Cables and a hose cross the bending waist of a street washer through a window in a 9.5 mm steel bulkhead, 76 wide and 146 high. The spine is the fixed middle bar of the clamp that closes the window and holds the lines; a separate jaw presses on from each side. We need 60 a year.

From the window's centre, one row lies 20 to the left: diameters 8, 8, 8, 6 and 14 at heights −25, −7, 11, 28 and 48. The other lies 20 to the right: three of 16 at −19, 13 and 45. The 6 mm line is missing on half of the clamps. Frame tubes above and below leave 193 mm of height. The lines arrive with plugs fitted, swing with every turn, and must neither slip nor chafe, in spray.

The lines have large plugs, so no closed hole will do. The spine therefore has half of each seat in its two edges, and the jaws bring the other halves. Acetal is smooth on cable jackets and doesn't rust. Routed from 19 mm plate with a 5 mm cutter, the outline and all seats come out in one clamping. It must not go on a laser: acetal this thick melts, catches fire and gives off formaldehyde.

It is 40 wide, so its edges fall on the two rows. Each seat is 0.6 smaller than its line, which squeezes the jacket enough to hold it. At least 10.6 mm of plastic stays between neighbouring seats.

The length is 186: it bridges the 146 window with 20 mm to spare at each end and clears the frame tubes. Screws to the bulkhead sit in that overlap, 168 apart. Two 6.6 cross holes, 136 apart and drilled through the 40 mm width, take bolts that draw both jaws home together.

Where the 6 mm line is missing, its seat has to be plugged.

The part in build123d (millimetres):

```python
"""Clamp spine. y points up, and the window's centre lies at x = 140, y = 391."""

from build123d import *

UP = (0, 0, 1)
LOW = (Align.CENTER, Align.CENTER, Align.MIN)
T19 = 19.05


def plate(thickness, corners, radius=3, holes=(), windows=()):
    """Flat plate on z = 0. A corner is (x, y) or (x, y, radius), a hole (x, y, d), a window (x, y, w, h, r)."""
    with BuildPart() as part:
        with BuildSketch() as outline:
            Polygon(*[c[:2] for c in corners], align=None)
            for corner in corners:
                if r := corner[2] if len(corner) > 2 else radius:
                    fillet(outline.vertices().sort_by_distance((*corner[:2], 0))[0], r)
            for x, y, d in holes:
                with Locations((x, y)):
                    Circle(d / 2, mode=Mode.SUBTRACT)
            for x, y, w, h, r in windows:
                with Locations((x, y)):
                    RectangleRounded(w, h, r, mode=Mode.SUBTRACT)
        extrude(amount=thickness, dir=UP)
    return part.part


def oblong(x0, x1, y0, y1):
    return [(x0, y0), (x1, y0), (x1, y1), (x0, y1)]


def grid(xs, ys, *rest):
    return [(x, y, *rest) for x in xs for y in ys]


SPINE_X = 140
SPINE_W = 40
JAW_GRIP = 0.6
SPINE_ZS, SPINE_SCREW_ZS, JAW_BOLT_ZS = (298, 484), (307, 475), (323, 459)
SIGNAL_X, POWER_X = (SPINE_X + s * SPINE_W / 2 for s in (-1, 1))
WAIST_WAYS = {"stop": (SIGNAL_X, 366, 8), "traction control": (SIGNAL_X, 384, 8), "pump control": (SIGNAL_X, 402, 8), "angle": (SIGNAL_X, 419, 6), "trunk": (SIGNAL_X, 439, 14),
              "traction": (POWER_X, 372, 16), "pump": (POWER_X, 404, 16), "water": (POWER_X, 436, 16)}
x = SPINE_X
width = SPINE_W
holes = grid([SPINE_X], SPINE_SCREW_ZS, 6.6)

with BuildPart() as bar:
    add(plate(T19, oblong(x - width / 2, x + width / 2, *SPINE_ZS), 3, holes))
    for u, z, d in WAIST_WAYS.values():
        with Locations((u, z)):
            Cylinder((d - JAW_GRIP) / 2, T19, align=LOW, mode=Mode.SUBTRACT)
    with Locations(*[(x, z, T19 / 2) for z in JAW_BOLT_ZS]):
        Cylinder(3.3, width, rotation=(0, 90, 0), mode=Mode.SUBTRACT)

result = bar.part
```
